Both directions of gas thrust in a turbocharger, up to 100 N, end on this fixed bearing. A 12.5 mm steel disc runs on each side at 200,000 rpm, anticlockwise seen from the compressor; a 7 mm hub, 4.06 mm long, joins them and should leave 0.06 mm of end play.

The bearing lies in a 30 mm recess, which opens toward the compressor and whose floor is the datum; a 13.5 mm pocket in that floor takes the lower disc. Oil at 2 to 4.5 bar rises from a 3 mm hole 10.5 mm above the axis. Two M3 countersunk screws enter at (−10.5, 0) and (10, 3.5). A sheet deflector lies flat on top, but for a dome within 9 mm of the axis that rises 1.8 mm to clear the upper disc; it covers the screws, and sends a tongue 6 mm wide and 3.2 mm deep downward, 11.5 to 12.1 mm below the axis, where used oil must fall away. The yearly quantity is 20,000.

Pressing and sintering bronze forms the outline, the screw holes and the grooves in one stroke, which suits 20,000 a year. Both faces are then lapped to a 4 mm thickness, which leaves the 0.06 mm of play.

The plate is a horseshoe. Its gap is 12 mm wide and starts 6.6 mm below the axis, just outside the discs' 6.25 mm radius, so it takes the tongue and drains the oil without robbing the running faces.

A pocket 5 mm wide covers the feed hole, and a 1.5 mm slanted drilling leads from it to the 8.2 mm bore. From there three grooves in each face carry the oil outward. They end inside the disc's rim, except for one bleed on the lower face. Between grooves a ramp 0.03 mm deep rises over a quarter turn to a flat land, in the direction of running, and builds the film. The countersinks are deep enough to sink the screw heads below the deflector.

CAD program (CadQuery, mm):

```python
"""Thrust bearing. It lies on the recess's floor at z = 0, with +z toward the compressor and +y above the axis."""

import math
import cadquery as cq

GALLERY_Y = 10.5
SCREW_AT = [(-10.5, 0), (10, 3.5)]  # uneven, so that the thrust bearing fits only with its pocket over the gallery
SCREW_HOLE = 3.4
SCREW_SINK = 7
THRUST_D, THRUST_T, THRUST_BORE = 29.8, 4, 8.2
THRUST_GAP_W, THRUST_GAP_Y, OIL_POCKET_D, OIL_POCKET_DEPTH = 12, -6.6, 5, 2.2  # the gap reaches in under the deflector's dome, and drains it
THRUST_FEED_D, THRUST_FEED_Z, THRUST_FEED_ANGLE, THRUST_FEED_L = 1.5, 2.5, 20, 5.5
PADS, PAD_START, RAMP_DEPTH = 3, 30, 0.03  # each pad rises over a quarter turn to a flat land, the way the rotor turns
OIL_GROOVE_W, OIL_GROOVE_DEPTH, OIL_GROOVE_R, BLEED_R = 1.6, 0.6, 5.8, 7.6  # the grooves end inside the runners' rims, but for one bleed
THRUST_FEED_START = cq.Vector(0, THRUST_BORE / 2, THRUST_FEED_Z)
THRUST_FEED_WAY = cq.Vector(0, math.cos(math.radians(THRUST_FEED_ANGLE)), -math.sin(math.radians(THRUST_FEED_ANGLE)))


def drilled(d, depth, angle=140):
    """A hole down from z = 0, with the drill's point beyond its depth."""
    point = d / 2 / math.tan(math.radians(angle / 2))
    return (
        cq.Workplane("XZ")
        .polyline([(0, 0), (d / 2, 0), (d / 2, -depth), (0, -depth - point)])
        .close()
        .revolve(360, (0, 0, 0), (0, 1, 0))
    )


def thrust_outline():
    """A horseshoe, open toward the drain."""
    return (
        cq.Workplane("XY")
        .circle(THRUST_D / 2)
        .extrude(THRUST_T)
        .moveTo(0, THRUST_GAP_Y - THRUST_D / 2)
        .rect(THRUST_GAP_W, THRUST_D)
        .cutThruAll()
        .edges("|Z")
        .filter(lambda e: e.Center().y < -1)
        .fillet(1)
    )


def thrust_compact():
    """The pressed shape but for its screw holes, drawn at its lapped thickness."""
    plate = (
        thrust_outline()
        .moveTo(0, 0)
        .circle(THRUST_BORE / 2)
        .cutThruAll()
        .moveTo(0, GALLERY_Y)
        .circle(OIL_POCKET_D / 2)
        .cutBlind(OIL_POCKET_DEPTH)
    )
    top = cq.Plane(origin=(0, 0, THRUST_T - OIL_GROOVE_DEPTH))
    bottom = cq.Plane(origin=(0, 0, OIL_GROOVE_DEPTH), xDir=(-1, 0, 0), normal=(0, 0, -1))
    top_grooves = (
        cq.Workplane(top)
        .polarArray(OIL_GROOVE_R - 2, PAD_START, 360, PADS)
        .slot2D(4, OIL_GROOVE_W)
        .extrude(1, taper=-12)
    )
    bottom_grooves = (
        cq.Workplane(bottom)
        .polarArray(OIL_GROOVE_R - 2, PAD_START, 360 / PADS, PADS - 1)
        .slot2D(4, OIL_GROOVE_W)
        .extrude(1, taper=-12)
    )
    # the bleed points at the drain, and is the third groove below
    bleed = (
        cq.Workplane(bottom)
        .moveTo(0, -BLEED_R / 2)
        .slot2D(BLEED_R, OIL_GROOVE_W, 90)
        .extrude(1, taper=-12)
    )
    return plate.cut(top_grooves).cut(bottom_grooves).cut(bleed)


feed_plane = cq.Plane(origin=THRUST_FEED_START - THRUST_FEED_WAY, xDir=(1, 0, 0), normal=THRUST_FEED_WAY * -1)
feed = drilled(THRUST_FEED_D, THRUST_FEED_L + 1, 118).val().moved(feed_plane.location)

plate = (
    thrust_compact()
    .cut(cq.Workplane(obj=feed))
    .faces(">Z")
    .workplane(origin=(0, 0, 0))
    .pushPoints(SCREW_AT)
    .cskHole(SCREW_HOLE, SCREW_SINK, 90)
)

slope = math.degrees(RAMP_DEPTH / OIL_GROOVE_R)
for z, tilt, low in ((THRUST_T, slope, 0), (0, -slope, -1)):
    sector = cq.Solid.makeCylinder(OIL_GROOVE_R, 1, cq.Vector(0, 0, low), cq.Vector(0, 0, 1), 90)
    ramp = cq.Workplane(obj=sector).rotate((0, 0, 0), (0, 1, 0), tilt).translate((0, 0, z))
    for i in range(PADS):
        plate = plate.cut(ramp.rotate((0, 0, 0), (0, 0, 1), PAD_START + i * 360 / PADS))

result = plate
```
